- Purpose: carries the gearbox, and through it the stub axle and wheel, inside the left half of a combat robot.
- Datum: the wheel's axis; x to the rear, y toward the belly.
- Top and belly plates have their inner faces at y = -91 and +91. The belly plate, 4 mm thick, has notches 16.2 × 6.2 mm at x = -134.4 and -33.6.
- The gear case lies flat against the inboard face. Its nose passes through: 24 mm radius round (-78.8, -31.8) and 22 mm round (0, 0), joined by straight sides.
- M6 screws come from the case at (-150, 70), (-150, -22), (-128, -72), (-28, -68), (-36, 52), (12, -34) and (12, 34). Its 6 mm dowels stand at (-139, -47) and (-40, 28).
- Shelves 3 mm thick begin at x = 21, with their inner faces at y = ±66.
- Loads at the tyre, 117 mm outboard: 300 N of weight, 500 N of pull, 88 N m, and landings.
- One a year.

The tyre's 583 N at 117 mm bends the plate with 68 N m. Spread over screws up to 162 mm apart, that is only some 420 N a side. Landings are harder. At an assumed ten times the weight, 3 kN makes 351 N m. Taken by the screws at y = -68 and 52 alone, that is 2.9 kN a side. At y = 52 it acts 39 mm from the weld and makes 114 N m; on only half of the 168 mm edge that is 226 MPa, and S355 yields at 355 MPa. The thickness comes from the threads: 6 mm of S355 gives each M6 screw one diameter of engagement, with no nuts to reach inside the shell.

The plate fills the height between top and belly, so both long edges can be welded. Two tabs in the belly's notches set its place. Behind the axle it narrows to ±45 mm, which clears the shelves.

The nose opening follows the gear case with 0.5 mm all round. One dowel has a round hole and the other a slot pointing at it, so the gearbox returns to the same place after a repair without jamming.

A 64 mm hole takes out 0.15 kg, and there is a smaller one of 26 mm. Everything is laser cut, then the screw holes are tapped and the round dowel hole is reamed. The slot, 6.2 mm wide, stays as cut.

The model, in build123d:

```python
"""Left drive bulkhead."""

import math
from build123d import *

DEPTH = 190
PLATE = 4
ROOM = DEPTH / 2 - PLATE
TAB = 16
TAB_AT = (0.2, 0.8)
TAB_SHORT = 0.5
TAB_PLAY = 0.1
WHEEL, TOE = (389, 288), 2.5
SLOW_MODULE, LAY_PINION_TEETH, WHEEL_TEETH = 2, 17, 68
LAY_BEARING_ANGLE = 202
BULKHEAD_Z, BULKHEAD_T, BULKHEAD_X, BULKHEAD_NECK = -120, 6, (-168, 29), 45
BULKHEAD_HOLES = [((-92, 42), 64), ((-18, 68), 26)]
NOSE_R = (24, 22)
CASE_SCREWS = [(-150, 70), (-150, -22), (-128, -72), (-28, -68), (-36, 52)]
EAR_SCREWS = [(12, -34), (12, 34)]
CASE_DOWELS, DOWEL, DOWEL_SLOT = [(-139, -47), (-40, 28)], (6, 40), 8  # a round hole for the first dowel and a slot for the second
BASE = (Align.CENTER, Align.CENTER, Align.MIN)


def polar(r, angle, about=(0, 0)):
    return (about[0] + r * math.cos(math.radians(angle)), about[1] + r * math.sin(math.radians(angle)))


def bearing_of(p, q):
    return math.degrees(math.atan2(q[1] - p[1], q[0] - p[0]))


def tangent_normal(a, b):
    """Bearing of the outward normal of the line that runs from circle a to circle b, each (centre, radius)."""
    return bearing_of(a[0], b[0]) - math.degrees(math.acos((a[1] - b[1]) / math.dist(a[0], b[0])))


def belt(circles):
    """The face inside a belt laid anticlockwise round circles; radius 0 is a corner, a negative one a hollow."""
    normals = [tangent_normal(a, b) for a, b in zip(circles, circles[1:] + circles[:1])]
    edges = []
    for k, (centre, r) in enumerate(circles):
        arrive, leave = normals[k - 1], normals[k]
        if r:
            wrap = (leave - arrive) % 360 if r > 0 else -((arrive - leave) % 360)
            edges.append(Edge.make_three_point_arc(*(polar(r, arrive + wrap * f, centre) for f in (0, 0.5, 1))))
        ahead, ahead_r = circles[(k + 1) % len(circles)]
        edges.append(Edge.make_line(polar(r, leave, centre), polar(ahead_r, leave, ahead)))
    return Face(Wire(edges))


def rod(d, z0, z1, *at, mode=Mode.ADD):
    with Locations(*[(*p, z0) for p in at or [(0, 0)]]):
        Cylinder(d / 2, z1 - z0, align=BASE, mode=mode)


def bore(d, z0, z1, *at):
    rod(d, z0, z1, *at, mode=Mode.SUBTRACT)


def dowel_seats(d, slot, thickness, first, second, play=0):
    """A hole for the first dowel, and for the second a slot that points at it."""
    bore(d, 0, thickness, first)
    with BuildSketch() as seat, Locations(second):
        SlotOverall(slot, d + play, rotation=bearing_of(first, second))
    extrude(seat.sketch, thickness, mode=Mode.SUBTRACT)


LAY = polar(SLOW_MODULE * (LAY_PINION_TEETH + WHEEL_TEETH) / 2, LAY_BEARING_ANGLE)
DRIVE = Plane(origin=(*WHEEL, 0), x_dir=(*polar(1, 90 - TOE), 0), z_dir=(*polar(1, -TOE), 0))


def wall(p, q, thickness, short_p=0, short_q=0):
    return polar(short_p, bearing_of(p, q), p), polar(short_q, bearing_of(q, p), q), thickness


BULKHEAD = wall(*[tuple(DRIVE.from_local_coords((x, 0, BULKHEAD_Z + BULKHEAD_T)))[:2] for x in (BULKHEAD_X[0], 0)], BULKHEAD_T)


def tab_middles(run):
    return [share * math.dist(*run[:2]) for share in TAB_AT]


def nose_circles(room=0):
    return [(LAY, NOSE_R[0] + room), ((0, 0), NOSE_R[1] + room)]


down = 1

front, rear = BULKHEAD_X
with BuildPart() as plate:
    with BuildSketch():
        Polygon((front, -ROOM), (0, -ROOM), (rear, -BULKHEAD_NECK), (rear, BULKHEAD_NECK), (0, ROOM), (front, ROOM), align=None)
        with Locations(*[(front + middle, down * ROOM) for middle in tab_middles(BULKHEAD)]):
            Rectangle(TAB, 2 * (PLATE - TAB_SHORT))
    extrude(amount=BULKHEAD_T)
    extrude(belt(nose_circles(0.5)), BULKHEAD_T, dir=(0, 0, 1), mode=Mode.SUBTRACT)
    for centre, d in BULKHEAD_HOLES:
        bore(d, 0, BULKHEAD_T, centre)
    bore(6, 0, BULKHEAD_T, *CASE_SCREWS, *EAR_SCREWS)
    dowel_seats(DOWEL[0], DOWEL_SLOT, BULKHEAD_T, *CASE_DOWELS, 2 * TAB_PLAY)

result = plate.part
```
